This is the hinged end of a push-pull rod that moves the forearm of a hand-guided force-feedback device. All distances start at the hinge's centre.

- Two flanged ball bearings, 4 × 11 × 4 mm, flange 12.5 × 1 mm, enter from either side. The outer faces of their inner rings are clamped 17 mm apart. The flanges must stay 0.15 mm clear of this part, so that the outer rings can be bonded under preload afterwards.
- The rod is a tube, 9 mm outside and 7.5 mm inside. Its end lies 12.4 mm out. A 2.5 mm cross pin, parallel to the hinge, passes through it 18 mm out and sets the length.
- Load along the rod: up to 96 N in use, 340 N in a shove. A sideways shove instead bends the joint sideways by up to 5.2 N m and twists it by up to 3 N m.
- A neighbouring hub passes as the linkage folds: stay within 10 mm of the rod's centre line.
- Yearly need: 400, for indoor use.

The eye has to hold two bearings in line and a tube square to them. It is milled from 6061 and black anodised, with the bearing seat bored straight through at 11.02 mm, which leaves room for retaining compound.

The width follows from the stack: 17 − 2 × (1 + 0.15) = 14.7 mm. The boss is 14 mm across, well inside the 10 mm limit, with a wall of 1.5 mm. The sideways shove bends the spigot's root at 5,200 / 39.8 = 131 MPa.

From the boss the body tapers to the tube's 9 mm height at a shoulder 12 mm out. The tube's end stands 0.4 mm clear of it, so the pin and not the saw cut sets the length. A spigot of 7.4 × 12 mm enters the tube with 0.05 mm all round for glue. Its cross hole is 2.48 mm, a press fit for the pin.

The part in CadQuery (millimetres):

```python
"""Link eye."""

import math
import cadquery as cq

EYE_BORE = 11 + 0.02  # room for retaining compound
LEAD, SMALL_LEAD = 0.3, 0.2  # lead-in of bores and spigots, and under a small flange
CROSS_PIN_PRESS = 2.48
ROD_D = 9
SPIGOT_D = 7.4
SPIGOT_L = 12
CROSS_PIN_AT = 6
EYE_D, EYE_W, EYE_NOSE = 14, 14.7, 12  # its ball rows lie 13 apart
CLEVIS_CHAMFER = 2


def polar(r, angle):
    return r * math.cos(math.radians(angle)), r * math.sin(math.radians(angle))


d = EYE_D
width = EYE_W
reach = EYE_NOSE
seat = EYE_BORE

slope = math.degrees(math.atan2(ROD_D / 2, reach) + math.acos(d / 2 / math.hypot(ROD_D / 2, reach)))
x, z = polar(d / 2, slope)

end = (
    cq.Workplane("XZ", origin=(0, width / 2, 0))
    .moveTo(x, -z)
    .lineTo(reach, -ROD_D / 2)
    .lineTo(reach, ROD_D / 2)
    .lineTo(x, z)
    .threePointArc((-d / 2, 0), (x, -z))
    .close()
    .moveTo(0, 0)
    .circle(seat / 2)
    .extrude(width)
)
end = end.faces(">X").edges("|Z").chamfer(CLEVIS_CHAMFER)
end = end.faces("<Y or >Y").edges("%CIRCLE").edges(cq.selectors.RadiusNthSelector(0)).chamfer(SMALL_LEAD)

# The end that is bonded into a rod. Its cross pin lies along the hinge's axis, and so sets the hinges at the rod's two ends parallel.
spigot = (
    cq.Workplane("YZ", origin=(reach, 0, 0))
    .circle(SPIGOT_D / 2)
    .extrude(SPIGOT_L)
    .faces(">X")
    .edges()
    .chamfer(LEAD)
)
cross_pin = (
    cq.Workplane("XZ", origin=(reach + CROSS_PIN_AT, 0, 0))
    .circle(CROSS_PIN_PRESS / 2)
    .extrude(SPIGOT_D, both=True)
)

result = end.union(spigot).cut(cross_pin)
```
